We need an inner core for a data-cable plug, 50,000 a year. It protects soldered joints and takes a 50 N cable pull.

Sizes are in mm from the plug's stop face and the card's middle. The card is 1.0 thick and ends 7.0 behind the face; its last 4.1 is 21.0 wide. Two rows of 12 twinax pairs start at that end and run straight back, at 1.65 pitch, 0.65 thick, centred 0.61 above and below the middle. Cured resin covers the joints: 20.4 wide, 2.5 forward from the card's end, up to 0.81 from the middle.

A nylon body, shot at about 270 °C, then encloses the core and also keys the card. Its rear face is 10.0 behind. Stay within 24.5 wide, 1.8 above, 1.7 below, and no further forward than 2 behind. A tape needs at least 1 mm to lap behind the body. Solder melts at 217 °C.

The core has to be formed round live solder joints, so I mould it in place from V0 polypropylene, which can be shot at about 200 °C, below the heat that melts them. It then shields them from the nylon.

It is 22.6 wide and 3.35 thick, which leaves 0.74 over the pairs and 0.8 beside the card. It runs from 3.7 to 11.5 behind the stop face: 0.8 past the resin at the front, and 1.5 out of the body at the rear for the tape.

The plastic also fills the 0.57 gap between the rows, so each pair is held on both broad sides over 4.5 mm. At 50 N the shear there is 50 / (24 x 4.5 x 3.3) = 0.14 MPa.

A lug on each side, 0.6 proud and 1.8 square, keys the core into the body. Alone the lugs would see 50 / (2 x 0.6 x 1.8) = 23 MPa, high for polypropylene, so the keyed card must share the pull. Draft is 1 degree from the middle plane.

The part in FreeCAD (millimetres):

```python
"""SlimSAS premould."""

import math

import FreeCAD as App
import Part
from FreeCAD import Vector

CARD_NECK, SHOULDER = 21, 4.1
PAIRS, PAIR_PITCH, PAIR_WIDTH, PAIR_THICK = 12, 1.65, 1.7, 0.65
WIRE = 0.2
GRIP, EPOXY_WIDTH, EPOXY_REACH = 3, 20.4, 2.5
PREMOULD_WIDTH, PREMOULD_REACH, PREMOULD_ROUND, LUG_SPAN, LUG = 22.6, 3.3, 0.6, 23.8, 1.8
DRAFT = 1

# The origin is the middle of the card at the stop face; +y is the way in, +z the latch side
CARD = 1.0  # card of SFF-8654
REAR, STUB, PREMOULD = -10, 1.5, 3.35
# The premould ends in a stub behind the body; the cable leaves at exit
EXIT = REAR - STUB
CARD_END, ROW = REAR + GRIP, (CARD + WIRE) / 2 + 0.01


def block(width, back, front, height):
    """A box between two y, centred on the parting plane."""
    return Part.makeBox(width, front - back, height, Vector(-width / 2, back, -height / 2))


def drafted(width, back, front, height):
    """A block with draft both ways from the parting plane."""
    x, y, z = width / 2, (front - back) / 2, height / 2
    inset = z * math.tan(math.radians(DRAFT))
    # makeWedge narrows along y, so one half is turned up and the other down
    half = Part.makeWedge(-x, 0, -y, -y + inset, -x + inset, x, z, y, y - inset, x - inset)
    upper = half.rotated(Vector(0, 0, 0), Vector(1, 0, 0), 90)
    lower = half.rotated(Vector(0, 0, 0), Vector(1, 0, 0), -90)
    return upper.fuse(lower).translated(Vector(0, (back + front) / 2, 0))


def pair_x(k):
    return (k - (PAIRS - 1) / 2) * PAIR_PITCH


card = block(CARD_NECK, CARD_END, CARD_END + SHOULDER, CARD)
corners = [
    e for e in card.Edges
    if abs(e.CenterOfMass.y - CARD_END) < 0.01 and abs(e.CenterOfMass.x) > 1
]
card = card.makeFillet(0.5, corners)

x, z = (PAIR_WIDTH - PAIR_THICK) / 2, PAIR_THICK / 2
a, b = Vector(-x, CARD_END, z), Vector(x, CARD_END, z)
c, d = Vector(x, CARD_END, -z), Vector(-x, CARD_END, -z)
slot = Part.Wire([
    Part.LineSegment(a, b).toShape(),
    Part.Arc(b, Vector(PAIR_WIDTH / 2, CARD_END, 0), c).toShape(),
    Part.LineSegment(c, d).toShape(),
    Part.Arc(d, Vector(-PAIR_WIDTH / 2, CARD_END, 0), a).toShape(),
])
pair = Part.Face(slot).extrude(Vector(0, EXIT - CARD_END, 0))
pair = pair.common(block(PAIR_PITCH, EXIT - 1, CARD_END + 1, PAIR_WIDTH))

# a thin coat on the joints of each face, open to the lamp
epoxy = block(EPOXY_WIDTH, CARD_END, CARD_END + EPOXY_REACH, 2 * (ROW + WIRE))

form = drafted(PREMOULD_WIDTH, EXIT, CARD_END + PREMOULD_REACH, PREMOULD)
long_edges = [
    e for e in form.Edges
    if abs(e.CenterOfMass.z) > PREMOULD / 2 - 0.01 and abs(e.CenterOfMass.x) > 1
]
form = form.makeFillet(PREMOULD_ROUND, long_edges)
form = form.fuse(drafted(LUG_SPAN, CARD_END - LUG / 2, CARD_END + LUG / 2, LUG))  # lugs key it into the body

# fills the room between the rows and grips them
premould = form.cut(card).cut(epoxy)
for side in (1, -1):
    for k in range(PAIRS):
        premould = premould.cut(pair.translated(Vector(pair_x(k), 0, side * ROW)))

result = premould.removeSplitter()
Part.show(result)
```
